On one cheek of a welding robot's fork, the rim lies 3 mm too low for the gasket of the belt cover; this part makes up the step and stays on when the cover comes off. The cheek's outline, x to the rear and z up from the wrist axis, has corners at (-48, -58), (140, -21), (386, -13), (386, 97), (282, 96), (130, 61) and (-48, 43.5), rounded by 47, 500, 22, 26, 250, 500 and 47 mm. Its rim is 6 mm wide, and the belt room inside must stay open. Two 2.5 mm roll pins stand 3 mm out of the rim at (-45, 0) and (383, 42). The joint must keep out water and fume to IP54, and carries only the gasket's pressure. 400 a year.

The part is a flat frame whose thickness is fixed by the 3 mm step, so sheet of that thickness needs no machining on its faces. I choose aluminium 5052-H32, which is light at the far end of the arm and resists corrosion. It is laser-cut, its outer edges are broken on the mill, and it is painted.

The opening follows the cheek's outline 6 mm further in, so the frame covers the whole rim and leaves the belt room free. A rim of 6 mm has no room for screw heads under a gasket. The frame is therefore bedded in sealing adhesive, which also closes the joint. Two 3.2 mm holes go over the pins and hold it in place while the adhesive sets. Holes of 2.8 mm would be up to 0.1 mm too tight, for the free end of a 2.5 mm roll pin can spring open to 2.9 mm. At 3.2 mm they leave 1.4 mm of the frame on each side. The price is that it can't be taken off cleanly.

Outside, it follows the cheek's outline, so the frame is 6 mm wide all round. A square corner at the upper front, 86 mm above the wrist axis, would stand about 49 mm past the cheek's edge, where it seals nothing, and a knock on it could peel the adhesive off the narrow rim.

CAD program (CadQuery, mm):

```python
"""Side plate. From the wrist axis x runs to the rear and y down; z runs outward from the cheek's rim."""

import cadquery as cq

FOREARM_LENGTH = 1062
A4_GEAR_LENGTH = 85
ARM_FRONT = -139
RING_LENGTH = 60
A4_GEAR_AT = ARM_FRONT - RING_LENGTH
TUBE_AT = A4_GEAR_AT - A4_GEAR_LENGTH
TUBE_LENGTH = 391
FORK_ROOT = FOREARM_LENGTH + TUBE_AT - TUBE_LENGTH
CHEEK_RIM = 6
CHEEK = [(-48, -58, 47), (140, -21, 500), (FORK_ROOT - 1, -13, 22), (FORK_ROOT - 1, 97, 26), (282, 96, 250), (130, 61, 500), (-48, 43.5, 47)]
SIDE_PLATE, SIDE_PIN = 3, (2.5, 12)
SIDE_PINS = [(CHEEK[0][0] + CHEEK_RIM / 2, 0), (CHEEK[2][0] - CHEEK_RIM / 2, 42)]  # they locate the side plate, which is bedded in sealing adhesive


def laid_flat(outline):
    """A cheek's outline as seen from outside."""
    return [(u, -v, r) for u, v, r in outline[::-1]]


outline = laid_flat(CHEEK)

frame = cq.Workplane("XY").polyline([(x, y) for x, y, r in outline]).close().extrude(SIDE_PLATE)
for x, y, r in outline:
    frame = frame.edges(cq.selectors.NearestToPointSelector((x, y, SIDE_PLATE / 2))).fillet(r)

frame = frame.faces(">Z").wires().toPending().offset2D(-CHEEK_RIM).cutBlind(-SIDE_PLATE)

pins = (
    cq.Workplane("XY")
    .pushPoints([(x, -z) for x, z in SIDE_PINS])
    .circle((SIDE_PIN[0] + 0.7) / 2)  # a roll pin's free end can spring open by 0.4
    .extrude(SIDE_PLATE)
)

result = frame.cut(pins)
```
